The head of a service robot turns on a hollow neck, and this part holds the neck's two sealed ball bearings, 35 × 47 × 7 mm, in a 3 mm deck with a 56.3 mm hole. The upper bearing ends level with the deck's top. A 50 N push on the screen acts 242 mm above the deck's top. A 4 mm peg on the turning gear, 33 mm from the axis and straight ahead at rest, passes just over the deck and must be stopped 3° beyond 60° to each side. Below, an encoder ring begins 43 mm under the deck's top, and a 37 mm motor hangs from the deck, centred 59 mm behind the axis. Yearly need: 200.

Two bearings on one neck have to be in line, so one turned piece of 6061 aluminium carries both, bored from thick tube. The longer it is, the less the bearings are loaded. At 40 mm it stops 3 mm above the encoder ring and puts the bearings' middles 33 mm apart. The push then loads the upper one with 50 × 278.5 / 33 = 422 N, and the lower one with 50 × 245.5 / 33 = 372 N.

Each seat is 7 mm deep with a light press fit, against a 1.5 mm shoulder left by the 44 mm bore between them. The 56 mm body centres in the deck's hole, and a 76 mm flange, 6 mm thick, bears on the deck from below. Its 38 mm radius clears the motor by 2.5 mm.

Four M4 threads lie on a 33 mm radius. The front two are at ±72.5°, so that their 7 mm screw heads catch the peg at about 63°. The end stop thus needs no extra piece.

The part in CadQuery (millimetres):

```python
"""Pan housing. Its lower end is z = 0, the deck's top is z = 40, and straight ahead is -y."""

import math
import cadquery as cq


def ring(r, angles, x=0, y=0):
    """Points round (x, y), in degrees from straight ahead."""
    return [(x + r * math.sin(math.radians(a)), y - r * math.cos(math.radians(a))) for a in angles]


LEAD_IN = 0.5
TIGHT = 0.01
DECK_T = 3
PAN_BEARING = (35, 47, 7)  # 6807
HOUSING_D, HOUSING_H, HOUSING_FLANGE_D, HOUSING_FLANGE_T = 56, 40, 76, 6
HOUSING_RING = 33
HOUSING_SCREWS = ring(HOUSING_RING, (72.5, -72.5, 150, -150))  # the heads of the front two stop the pan, 3 degrees past its range

HOUSING_SEAT, HOUSING_NECK = (PAN_BEARING[1] - TIGHT) / 2, PAN_BEARING[1] / 2 - 1.5
HOUSING_FACE = HOUSING_H - DECK_T
HOUSING_PROFILE = [
    (HOUSING_SEAT + LEAD_IN, 0), (HOUSING_D / 2, 0), (HOUSING_D / 2, HOUSING_FACE - HOUSING_FLANGE_T), (HOUSING_FLANGE_D / 2, HOUSING_FACE - HOUSING_FLANGE_T),
    (HOUSING_FLANGE_D / 2, HOUSING_FACE), (HOUSING_D / 2, HOUSING_FACE), (HOUSING_D / 2, HOUSING_H - LEAD_IN), (HOUSING_D / 2 - LEAD_IN, HOUSING_H),
    (HOUSING_SEAT + LEAD_IN, HOUSING_H), (HOUSING_SEAT, HOUSING_H - LEAD_IN), (HOUSING_SEAT, HOUSING_H - PAN_BEARING[2]), (HOUSING_NECK, HOUSING_H - PAN_BEARING[2]),
    (HOUSING_NECK, PAN_BEARING[2]), (HOUSING_SEAT, PAN_BEARING[2]), (HOUSING_SEAT, LEAD_IN),
]  # fmt: skip

housing = cq.Workplane("XZ").polyline(HOUSING_PROFILE).close().revolve(360, (0, 0, 0), (0, 1, 0))
screws = cq.Workplane("XY").pushPoints(HOUSING_SCREWS).circle(4 / 2).extrude(HOUSING_H)

result = housing.cut(screws)
```
